Design the strip that carries the sensors and speaker in a robot's front cover, flush with its face.

The cover is 3 mm thick and conical: radius 180.5 at height 245, 140.9 at 672. Its slot is 30 wide between heights 244.5 and 672.5, with a 58 mm round at 456. The strip goes in from behind.

Behind it mount:
- two ultrasonic boards, at 612 and 355, each with two 16 mm transducers 22 apart vertically, 12.5 long, and screws 50 apart vertically;
- a 50 mm speaker at 456, screws on a 46 mm square, which must not leak sound inward;
- a distance sensor looking forward and 45° down, its face centred at height 315.5, 162 from the axis, screws 34 apart. It needs a clear view of the floor ahead.

Children will poke at it. 300 a year; moulds up to half a metre are affordable.

So many bosses and small holes call for moulding, and at 443 mm overall the part fits our limit. I choose ABS, 2.7 mm thick at the face. The outline leaves a 0.5 mm seam in the slot, and a flange 8 mm wider all round bears on the cover from behind.

Everything is shaped to leave the mould front to back, so the tool needs no slides. The bosses taper. Those for the ultrasonic boards end about 14 mm behind the skin, which, as the skin slopes, sets each board's upper transducer about 1 mm back in its 16.5 mm hole and the lower one about 3 mm, just behind the wall. A round duct with a 50 mm bore ends 1.4 mm short of the speaker; a 2 mm foam ring, squeezed into that gap, keeps its sound from leaking inward. In front of it, 2.2 mm holes at 4.4 mm pitch let sound out and fingers not.

The distance sensor looks through a 20.5 × 10.5 window. Below that a scoop up to 7 mm deep clears its view downward. With nothing behind the window, about 9 mm of height would be free under the sensor and 4.6 mm between its board's top edge and the face, and a child's finger or a coin would get through into the robot. So a wall, 2.6 mm thick and as wide as the scoop, runs from the scoop's top edge 12 mm back and up at 50°. It ends 1.8 mm under the sensor's board and just lower than the sensor's nose, which passes over it when the sensor goes in from behind; a coin is too wide to slip past beside the nose. The scoop's two sides are carried up as high as this wall and back to it, or a fingertip or a coin would slip round its edges; above them stand the sensor's pads. Over the sensor, a 1.6 mm rib behind the face ends 0.8 mm short of the board. All this stays out of the view and leaves the mould front to back like the rest. The sensor's pads are moulded at 45°, but their screw holes would lock the part in the tool, so they are drilled afterwards.

The model, in CadQuery:

```python
"""Sensor strip. Flush in the front panel, bonded by its flange from behind."""

import math
import cadquery as cq

FOOT_R, FOOT_Z, CONE = 200, 35, 5.3
RIM_Z = 793
SKIN = 3
STRIP_W = 29
STRIP_Z = (245, 672)
STRIP_FLANGE = 8
SPEAKER_Z, GRILLE_D, GRILLE_PITCH, SPEAKER_HOLES = 456, 57, 4.4, 46
SONAR_Z, SONAR_PITCH, SONAR_D, SONAR_HOLES = (612, 355), 22, 16, 50
SCOOP_W, SCOOP_Z, SCOOP_DEPTH, WINDOW_Z = 20, 260, 7, (301, 311)  # the floor sensor looks out of the window, down the scoop
FLOOR_SENSOR, FLOOR_DIP, FLOOR_HOLES = (0, -162, 315.5), 45, 34
SENSOR_DEPTH = 14  # from the skin to the bosses' ends


def sin(degrees):
    return math.sin(math.radians(degrees))


def cos(degrees):
    return math.cos(math.radians(degrees))


def tan(degrees):
    return math.tan(math.radians(degrees))


def corners(width, height):
    """The four corners of a centred hole pattern."""
    return [(x * width / 2, y * height / 2) for x in (-1, 1) for y in (-1, 1)]


def rounded(width, height, radius):
    """A centred rectangle with round corners."""
    return cq.Sketch().rect(width, height).vertices().fillet(radius)


def drafted(center, width, height, radius, depth, taper):
    """An upright rounded rectangle, drawn out toward the front by depth and narrowed by the taper."""
    inset = abs(depth) * tan(taper)
    end = rounded(width - 2 * inset, height - 2 * inset, radius - inset)
    return (
        cq.Workplane("XZ", origin=center)
        .placeSketch(rounded(width, height, radius), end.moved(cq.Location(cq.Vector(0, 0, depth))))
        .loft()
    )


def above(plane, offset=0.0):
    """A block that fills the normal's side of a plane."""
    return cq.Workplane(plane).workplane(offset=offset).rect(400, 400).extrude(400)


def peg(point, r1, r2, length):
    """A cone that runs from a point toward the front."""
    return cq.Workplane(obj=cq.Solid.makeCone(r1, r2, length, cq.Vector(*point), cq.Vector(0, -1, 0)))


def cone_r(z):
    return FOOT_R - (z - FOOT_Z) * tan(CONE)


def cone(out):
    """The body, solid and grown by out; its seam lies at the back."""
    rings = [
        cq.Workplane(cq.Plane((0, 0, z), (0, 1, 0), (0, 0, 1))).circle(cone_r(z) + out).val()
        for z in (FOOT_Z - 25, RIM_Z / 2, RIM_Z + 45)
    ]
    return cq.Workplane(obj=cq.Solid.makeLoft(rings))


def skin(outline, out, wall):
    """What an outline, seen from the front, cuts from a wall of the cone."""
    return outline.intersect(cone(out)).cut(cone(out - wall))


def strip_outline(grow=0.0):
    """The strip's outline, drawn out from the middle of the robot through its front."""
    disc = cq.Workplane("XZ", origin=(0, 0, SPEAKER_Z)).circle(GRILLE_D / 2 + grow).extrude(FOOT_R + 20)
    return (
        cq.Workplane("XZ", origin=(0, 0, sum(STRIP_Z) / 2))
        .placeSketch(rounded(STRIP_W + 2 * grow, STRIP_Z[1] - STRIP_Z[0] + 2 * grow, 8 + grow))
        .extrude(FOOT_R + 20)
        .union(disc)
        .edges("|Y")
        .filter(lambda e: 10 < abs(e.Center().z - SPEAKER_Z) < GRILLE_D)
        .fillet(14 - grow)
    )


def sensor_y(z):
    """Where a sensor's bosses end behind the strip."""
    return -round(cone_r(z) - SENSOR_DEPTH)


SPEAKER_Y = sensor_y(SPEAKER_Z) + 3
SONAR_SCREWS = [(0, sensor_y(z), z + s * SONAR_HOLES / 2) for z in SONAR_Z for s in (-1, 1)]
FLOOR_PLANE = cq.Plane(FLOOR_SENSOR, (1, 0, 0), (0, -cos(FLOOR_DIP), -sin(FLOOR_DIP)))
FLOOR_SCREWS, FLOOR_PILOT = [(s * FLOOR_HOLES / 2, 0) for s in (-1, 1)], (1.7, 5.5)
SPEAKER_SCREWS = [(x, SPEAKER_Y, SPEAKER_Z + z) for x, z in corners(SPEAKER_HOLES, SPEAKER_HOLES)]
GASKET_GAP, DUCT_R, FLANGE_OUT, SCOOP_WALL = 1.4, 25, -SKIN - 0.1, 2.6


def scoop(grow):
    """The hollow under the floor sensor's window, grown by so much. Its ramp runs out in the skin."""
    foot = cq.Vector(0, -cone_r(SCOOP_Z), SCOOP_Z)
    head = cq.Vector(0, SCOOP_DEPTH - cone_r(WINDOW_Z[0]), WINDOW_Z[0])
    low = SCOOP_Z - 4 - grow
    ramp = cq.Plane(foot, cq.Vector(1, 0, 0), cq.Vector(1, 0, 0).cross(head - foot))
    hollow = drafted(
        (0, foot.y - 2, (low + WINDOW_Z[0]) / 2),
        SCOOP_W + 2 * grow, WINDOW_Z[0] - low + 1, 0.5 + grow, -17, 1.5,
    )
    return hollow.intersect(above(ramp, -grow))


def guard():
    """Keeps fingers and coins out of the robot: a wall that climbs from the scoop to the floor sensor, its two sides, and a rib over the sensor."""
    _, y, z = FLOOR_SENSOR
    inside, outside, rise = SCOOP_W / 2, SCOOP_W / 2 + SCOOP_WALL, 50
    climb = cq.Plane((0, SCOOP_DEPTH + 1 - cone_r(WINDOW_Z[0]), WINDOW_Z[0]), (1, 0, 0), (0, -sin(rise), cos(rise)))
    hollow = (
        cq.Workplane(climb)
        .polyline([(-inside, -6), (inside, -6), (inside - 0.6, 14), (0.6 - inside, 14)])
        .close()
        .extrude(15)
    )
    rib = (  # just short of the sensor's board
        cq.Workplane("YZ")
        .polyline([(y - 10.3, z + 2.4), (y - 5, z + 2.5), (y - 5, z + 4.1), (y - 10.3, z + 4.2)])
        .close()
        .extrude(outside, both=True)
    )
    return (
        cq.Workplane("XY", origin=(0, 0, WINDOW_Z[0] - 1))
        .polyline([(-outside, y - 11), (outside, y - 11), (outside - 0.4, y + 7), (0.4 - outside, y + 7)])
        .close()
        .extrude(12)
        .intersect(above(climb, -SCOOP_WALL))
        .intersect(above(cq.Plane((0, y, z - 6), (1, 0, 0), (0, -sin(1), -cos(1)))))  # the sensor's nose goes in over this top
        .cut(hollow)
        .union(rib)
    )


def moulded_strip():
    """The sensor strip as it leaves the mould."""
    grille = [(GRILLE_PITCH * (i + j % 2 / 2), GRILLE_PITCH * sin(60) * j) for i in range(-6, 7) for j in range(-6, 7)]

    # pads for the floor sensor
    pad = drafted((-FLOOR_HOLES / 2, FLOOR_SENSOR[1] + 3, FLOOR_SENSOR[2] - 1), 4.6, 11, 1.5, 14, -1)
    strip = pad.union(pad.translate((FLOOR_HOLES, 0, 0))).intersect(above(FLOOR_PLANE))

    for point in SONAR_SCREWS + SPEAKER_SCREWS:  # bosses
        strip = strip.union(peg(point, 2.9, 3.3, 22))

    duct = (0, SPEAKER_Y - GASKET_GAP, SPEAKER_Z)  # the speaker's duct
    strip = strip.union(peg(duct, DUCT_R + 2, DUCT_R + 2.3, 22)).cut(peg(duct, DUCT_R + 0.3, DUCT_R, 22))

    strip = (
        strip.union(scoop(SCOOP_WALL))
        .intersect(behind_strip())
        .union(strip_wall())
        .cut(scoop(0))
    )

    sound = (
        cq.Workplane("XZ", origin=(0, -100, SPEAKER_Z))
        .pushPoints([(x, z) for x, z in grille if math.hypot(x, z) < DUCT_R - 2])
        .circle(1.1)
        .extrude(100)
    )
    sonars = (
        cq.Workplane("XZ", origin=(0, -100, 0))
        .pushPoints([(0, z + s * SONAR_PITCH / 2) for z in SONAR_Z for s in (-1, 1)])
        .circle(SONAR_D / 2 + 0.25)
        .extrude(100)
    )
    window = (
        cq.Workplane("XZ", origin=(0, -100, sum(WINDOW_Z) / 2 - 0.25))
        .placeSketch(rounded(SCOOP_W + 0.5, WINDOW_Z[1] - WINDOW_Z[0] + 0.5, 0.5))
        .extrude(100)
    )
    strip = strip.cut(sound).cut(sonars).cut(window)
    strip = strip.union(guard())  # after the window, which is cut right through

    for spots, depth in ((SONAR_SCREWS, 10.5), (SPEAKER_SCREWS, 8.5)):
        for point in spots:
            strip = strip.cut(peg(point, 1.25, 1.1, depth))
    return strip


def strip_wall():
    return (
        skin(strip_outline(), 0, SKIN + 1)
        .union(skin(strip_outline(STRIP_FLANGE), FLANGE_OUT, 2))
        .cut(skin(strip_outline(-2.2), 0.3 - SKIN, 6))
    )


def behind_strip():
    """All that lies behind the middle of the strip's wall."""
    return cone(FLANGE_OUT - 1.2).union(skin(strip_outline(-1), -1.4, 10))


pilots = cq.Workplane(FLOOR_PLANE).pushPoints(FLOOR_SCREWS).circle(FLOOR_PILOT[0] / 2).extrude(FLOOR_PILOT[1])
result = moulded_strip().cut(pilots)  # drilled
```
